- Closes a servo's gear room, carries the shaft's upper bearing and bolts the servo to its bracket.
- Datum: middle of the servo's underside, z up, x toward the motor.
- Sits on the middle case at z 24.3 (40.0 x 19.6), over a 2.2 high spigot.
- Bracket face z 26.6; holes 4.3 on 48 x 10.
- Bearing 6 x 10 x 3, underside z 34.0, x -9.8: 91 N sideways. The 6 mm shaft passes out; its horn needs the cover to end below z 38.7.
- Two pin bushes, 3 across and 1.5 long, undersides at z 33.7, x 0.81 and 9.85.
- Gears to clear, at their highest: at x -9.8, 16.5 across up to z 30.9; at x 0.81, 15.4 up to z 25.7 and 13.9 up to z 33.7; at x 9.85, 15.4 up to z 27.6, a 9.4 hub up to z 31.0 and a 5.3 pinion up to z 33.7.
- A 2 mm peg on the output gear, 5.7 from the shaft's axis, z 30.8 to 32.8, points to -x at centre. It must stop at 90° each way, with 132 N.
- Four 2 mm thread-forming screws from below reach z 29.2 at x ±17.6, y ±7.5.
- Horn pull 38 N at z 42. Dust. 50,000 a year.

Two pins and a bearing must line up with the case below, so their seats belong in one moulding and one half of the tool. PBT-GF30 takes the screw threads and the ear loads; walls are 1.1 mm.

The bearing's seat is 9.97 mm, a press on the outer ring. A 0.3 mm relief above keeps the inner ring free. The skirt has 0.1 mm of play round the spigot, so that the spigot can't fight the pins.

Each stop is a 1.5 mm rib hanging from the ceiling. Standing free, it would see about 300 MPa from the peg; a 4.2 mm buttress behind the contact brings that to about 50 in tension.

The ears are 2.5 mm thick. A 38 N pull across the servo loads each screw with 38 x 15.4 / 10 / 2 = 29 N, or about 12 MPa at the ear's root. Pilots of 1.7 mm give the screws 4.9 mm of plastic.

The part in build123d (millimetres):

```python
"""Top cover."""

from collections import namedtuple
from math import copysign, radians, tan
from build123d import *

CASE_L, CASE_W, CASE_R = 40.4, 20, 1.4  # at the lower seam; the walls lean in from there
DRAFT, SHUT_DRAFT = 0.5, 3
WALL, INSIDE_R = 1.1, 0.4
LOWER_SEAM = 2
UPPER_SEAM = 24.3
SPIGOT_PLAY = 0.1
LEAD_IN = 0.3
SCREW_X, SCREW_Y, POST_R = 17.6, 7.5, 2
SCREW_PILOT = 1.7
PILOT_DEPTH = 7.8
SCREWS = [(i * SCREW_X, j * SCREW_Y) for i in (-1, 1) for j in (-1, 1)]
EAR_Z, EAR_T, EAR_SPAN, EAR_W, EAR_R = 26.6, 2.5, 53, 18.4, 1
MOUNT_X, MOUNT_Y, MOUNT_D, MOUNT_SLOT = 48, 10, 4.3, 2.6  # standard servo mounting, holes 48 x 10
EAR_RIB_W, EAR_RIB_H = 1.4, 0.9
LEDGE_Z, LEDGE_W, SHOULDER_Z, SHOULDER_LEAN = 32.7, 0.15, 33.3, 25
PLATFORM_D, PLATFORM_W, PLATFORM_END, PLATFORM_Z = 18.8, 17.6, 14.6, 36.2
PANEL_X, PANEL_RIM, PANEL_Z = 2.8, 0.8, 36.5
TAB_X, TAB_D = 2.6, 4.8
DIMPLE_X, DIMPLE_D, DIMPLE_DEPTH, DIMPLE_PIP = 7, 2.6, 0.3, 0.9
BOSS_D, BOSS_Z, STEP_D, STEP_Z, SHAFT_HOLE = 13.2, 37.7, 10, 38.3, 6.3
BAY_X, BAY_D, BAY_Z = 11.3, 12, 35.4  # round bay behind the panel
EDGE_R, BLEND_R, WAIST_R = 0.2, 0.4, 3
CEILING = PLATFORM_Z - WALL
Mesh = namedtuple("Mesh", "module pinion wheel face")
MESH_1, MESH_2, MESH_3, MESH_4 = Mesh(0.3, 10, 50, 1), Mesh(0.3, 10, 50, 1.5), Mesh(0.3, 15, 45, 2.3), Mesh(0.4, 13, 40, 3)
CENTRE_PLAY, OUTPUT_CENTRE_PLAY = 0.04, 0.01  # the fast meshes stand open, so that they can't bind; the last has its play in the output gear's teeth
OUTPUT_X = -9.8
CENTRE_X = OUTPUT_X + MESH_4.module * (MESH_4.pinion + MESH_4.wheel) / 2 + OUTPUT_CENTRE_PLAY
MOTOR_X = CENTRE_X + MESH_1.module * (MESH_1.pinion + MESH_1.wheel) / 2 + CENTRE_PLAY  # also the second pin
END_PLAY = 0.05
FLOAT, OUTPUT_FLOAT = 0.2, 0.1  # how far the gears can rise on their pins, and the output between its bearings
GEAR_GAP = 0.2  # left between overlapping faces when the lower gear has risen and the upper one rests
BUSH_D = 3
BUSH_L = 1.5
BUSH_BOSS_D = 5
WHEEL_1_Z = UPPER_SEAM + GEAR_GAP
WHEEL_2_Z = WHEEL_1_Z + MESH_1.face + FLOAT + GEAR_GAP
OUTPUT_Z = WHEEL_2_Z + MESH_2.face + FLOAT + GEAR_GAP
BELL_TOP = OUTPUT_Z + MESH_4.face
WHEEL_3_Z = BELL_TOP + FLOAT + GEAR_GAP
STACK_TOP = WHEEL_3_Z + MESH_3.face
UPPER_BUSH_Z = STACK_TOP + FLOAT
Bearing = namedtuple("Bearing", "bore outside width")
UPPER_BEARING = Bearing(6, 10, 3)
HOUSING_Z = UPPER_BUSH_Z + GEAR_GAP  # underside of the top cover's bearing housing and pin bosses
UPPER_BEARING_Z = HOUSING_Z + OUTPUT_FLOAT
UPPER_SEAT_TOP = UPPER_BEARING_Z + UPPER_BEARING.width
RING_RELIEF, RING_LAND = 0.3, 0.4  # a shoulder bears on one ring only
COVER_PRESS = 0.03
STOP_D = 2
STOP_RIB_T, STOP_RIB_Y, STOP_RIB_L, BUTTRESS_L = 1.5, 5.3, 3.5, 4.2
RIB_T = 0.9
DOWN = (Align.CENTER, Align.CENTER, Align.MAX)


def level(z):
    return Plane.XY.offset(z)


def lean(z):
    """How far the case's walls have come in at that height."""
    return max(z - LOWER_SEAM, 0) * tan(radians(DRAFT))


def outline(z, inset=0, posts=0):
    """The case's outline at a height; posts: the radius left standing round each case screw."""
    step = lean(z) + inset
    with BuildSketch(level(z)) as plan:
        RectangleRounded(CASE_L - 2 * step, CASE_W - 2 * step, max(CASE_R - step, EDGE_R))
        if posts:
            with GridLocations(2 * (SCREW_X + 2 * posts), 2 * (SCREW_Y + 2 * posts), 2, 2):
                RectangleRounded(6 * posts, 6 * posts, posts, mode=Mode.SUBTRACT)
    return plan.sketch


def drafted(plan, height, angle):
    """A prism whose walls lean in as they leave its plan, up or down."""
    with BuildPart() as prism:
        extrude(plan, height)
        draft([face for face in prism.faces() if abs(face.normal_at().Z) < 0.5], level(plan.center().Z), copysign(angle, height))
    return prism.part


def hollow(plan, height):
    """A drafted pocket up or down from its plan, rounded at the far end."""
    with BuildPart() as pocket:
        add(drafted(plan, height, DRAFT))
        fillet(pocket.edges().group_by(Axis.Z)[-1 if height > 0 else 0], INSIDE_R)
    return pocket.part


def socket(d, depth, lead_in=EDGE_R):
    """A flat-bottomed hole down from the origin, with a chamfered mouth."""
    with BuildPart() as hole:
        with BuildSketch(Plane.XZ):
            Polygon((0, 0), (0, -depth), (d / 2, -depth), (d / 2, -lead_in), (d / 2 + lead_in, 0), align=None)
        revolve(axis=Axis.Z)
    return hole.part


def platform(z, inset=0):
    """Plan of the raised platform: round over the output, straight over the gear pins."""
    with BuildSketch(level(z)) as plan:
        with Locations((OUTPUT_X, 0)):
            Circle(PLATFORM_D / 2 - inset)
            Rectangle(PLATFORM_END - OUTPUT_X - inset, PLATFORM_W - 2 * inset, align=(Align.MIN, Align.CENTER))
        fillet(plan.vertices().group_by(Axis.X)[-2], WAIST_R + inset)
        fillet(plan.vertices().group_by(Axis.X)[-1], 2 * EDGE_R + inset / 2)
    return plan.sketch


def bay(z, inset=0):
    """Plan of the round bay at the platform's end."""
    with BuildSketch(level(z)) as plan:
        with Locations((BAY_X, 0)):
            Circle(BAY_D / 2 - inset)
    return plan.sketch


def dimple():
    """A shallow round recess down from the origin, with a pip in its middle."""
    with BuildPart() as recess:
        Cylinder(DIMPLE_D / 2, DIMPLE_DEPTH, align=DOWN)
        Hole(DIMPLE_PIP / 2)
    return recess.part


with BuildPart() as cover:
    # skirt, wall and shoulder
    extrude(outline(UPPER_SEAM), EAR_Z - UPPER_SEAM)
    extrude(cover.faces().sort_by(Axis.Z)[-1], LEDGE_Z - EAR_Z, taper=DRAFT)
    extrude(outline(LEDGE_Z, LEDGE_W), SHOULDER_Z - LEDGE_Z, taper=SHOULDER_LEAN)
    # platform with its label panel
    extrude(platform(LEDGE_Z), PANEL_Z - LEDGE_Z, taper=DRAFT)
    with BuildSketch(level(PANEL_Z)):
        with Locations((PANEL_X, 0)):
            Rectangle(CASE_L, CASE_W, align=(Align.MAX, Align.CENTER))
        with Locations((TAB_X, 0)):
            Circle(TAB_D / 2, mode=Mode.SUBTRACT)
        with Locations(((PANEL_X + PLATFORM_END) / 2, 0)):
            RectangleRounded(PLATFORM_END - PANEL_X - 2 * PANEL_RIM, PLATFORM_W - 2 * PANEL_RIM, 2 * EDGE_R)
    extrude(amount=PLATFORM_Z - PANEL_Z, mode=Mode.SUBTRACT)
    fillet(cover.edges().filter_by_position(Axis.Z, PLATFORM_Z - END_PLAY, PLATFORM_Z + END_PLAY).filter_by_position(Axis.X, -CASE_L, 0), BLEND_R)
    fillet(cover.faces().sort_by(Axis.Z)[-1].outer_wire().edges().filter_by(lambda edge: edge.center().X > PANEL_X + END_PLAY), EDGE_R)
    with Locations((DIMPLE_X, 0, PLATFORM_Z)):
        add(dimple(), mode=Mode.SUBTRACT)
    extrude(bay(LEDGE_Z), BAY_Z - LEDGE_Z, taper=2 * DRAFT)
    # stepped boss
    for d, z0, z1 in ((BOSS_D, PLATFORM_Z, BOSS_Z), (STEP_D, BOSS_Z, STEP_Z)):
        with BuildSketch(level(z0)):
            with Locations((OUTPUT_X, 0)):
                Circle(d / 2)
        extrude(amount=z1 - z0, taper=2 * DRAFT)
        fillet(cover.edges().group_by(Axis.Z)[-1], EDGE_R)
    # slotted ears, each with a rib
    with BuildSketch(level(EAR_Z), mode=Mode.PRIVATE) as ears:
        RectangleRounded(EAR_SPAN, EAR_W, EAR_R)
        with GridLocations(MOUNT_X, MOUNT_Y, 2, 2):
            Circle(MOUNT_D / 2, mode=Mode.SUBTRACT)
        with GridLocations(MOUNT_X + MOUNT_D, MOUNT_Y, 2, 2):
            Rectangle(MOUNT_D, MOUNT_SLOT, mode=Mode.SUBTRACT)
        fillet([v for v in ears.vertices() if abs(abs(abs(v.Y) - MOUNT_Y / 2) - MOUNT_SLOT / 2) < 0.01], 1.5 * EDGE_R)
    ear_plate = drafted(ears.sketch, EAR_T, 2 * DRAFT)
    add(ear_plate.fillet(EDGE_R, ear_plate.edges().group_by(Axis.Z)[-1]))
    with BuildSketch(Plane.XZ):  # blends at the ears' roots
        root = CASE_L / 2 - lean(LEDGE_Z)
        with Locations((0, EAR_Z + EAR_T)):
            Rectangle(2 * (root + BLEND_R), BLEND_R, align=(Align.CENTER, Align.MIN))
        with Locations(*[(i * (root + BLEND_R), EAR_Z + EAR_T + BLEND_R) for i in (-1, 1)]):
            Circle(BLEND_R, mode=Mode.SUBTRACT)
    extrude(amount=(EAR_W - CASE_R) / 2, both=True)
    with BuildSketch(level(EAR_Z + EAR_T)):
        RectangleRounded(MOUNT_X, EAR_RIB_W, EDGE_R)
    extrude(amount=EAR_RIB_H, taper=SHUT_DRAFT)
    # gear room, with a rebate in the skirt that gives the spigot its play
    add(hollow(outline(UPPER_SEAM, WALL, POST_R), SHOULDER_Z - WALL - UPPER_SEAM), mode=Mode.SUBTRACT)
    add(drafted(outline(UPPER_SEAM, WALL - SPIGOT_PLAY, POST_R), EAR_Z - UPPER_SEAM, DRAFT), mode=Mode.SUBTRACT)
    chamfer(cover.faces().sort_by(Axis.Z)[0].inner_wires()[0].edges(), LEAD_IN)
    add(hollow(platform(EAR_Z, WALL), CEILING - EAR_Z), mode=Mode.SUBTRACT)
    add(hollow(bay(EAR_Z, WALL), BAY_Z - WALL - EAR_Z), mode=Mode.SUBTRACT)
    # bearing housing and pin bosses, tied by a rib
    with BuildSketch(level(CEILING)):
        with Locations((OUTPUT_X, 0)):
            Circle(UPPER_BEARING.outside / 2 + WALL)
            Rectangle(MOTOR_X - OUTPUT_X, RIB_T, align=(Align.MIN, Align.CENTER))
        with Locations((CENTRE_X, 0), (MOTOR_X, 0)):
            Circle(BUSH_BOSS_D / 2)
    extrude(amount=HOUSING_Z - CEILING, taper=2 * DRAFT)
    # two ribs that stop the output's peg, each with a buttress
    with BuildSketch(level(CEILING)):
        for length, width in ((STOP_RIB_T, STOP_RIB_L), (BUTTRESS_L, STOP_RIB_T)):
            with Locations(*[(OUTPUT_X + (STOP_D + length) / 2, j * (STOP_RIB_Y + width / 2)) for j in (-1, 1)]):
                Rectangle(length, width)
    extrude(amount=WHEEL_3_Z + GEAR_GAP - CEILING, taper=DRAFT)
    # seats
    with BuildSketch(Plane.XZ.shift_origin((OUTPUT_X, 0, 0))):
        seat, seat_top = (UPPER_BEARING.outside - COVER_PRESS) / 2, UPPER_SEAT_TOP
        Polygon((0, HOUSING_Z), (seat + LEAD_IN, HOUSING_Z), (seat, HOUSING_Z + LEAD_IN), (seat, seat_top), (seat - 1.5 * RING_LAND, seat_top),
                (seat - 2 * RING_LAND, seat_top + RING_RELIEF), (SHAFT_HOLE / 2, seat_top + RING_RELIEF), (SHAFT_HOLE / 2, STEP_Z), (0, STEP_Z), align=None)
    revolve(axis=Axis((OUTPUT_X, 0, 0), (0, 0, 1)), mode=Mode.SUBTRACT)
    with Locations(*[Location((x, 0, HOUSING_Z), (180, 0, 0)) for x in (CENTRE_X, MOTOR_X)]):
        add(socket(BUSH_D, UPPER_BUSH_Z + BUSH_L - HOUSING_Z), mode=Mode.SUBTRACT)
    with Locations(*[Location((x, y, UPPER_SEAM), (180, 0, 0)) for x, y in SCREWS]):
        add(socket(SCREW_PILOT, PILOT_DEPTH, LEAD_IN), mode=Mode.SUBTRACT)

result = cover.part
```
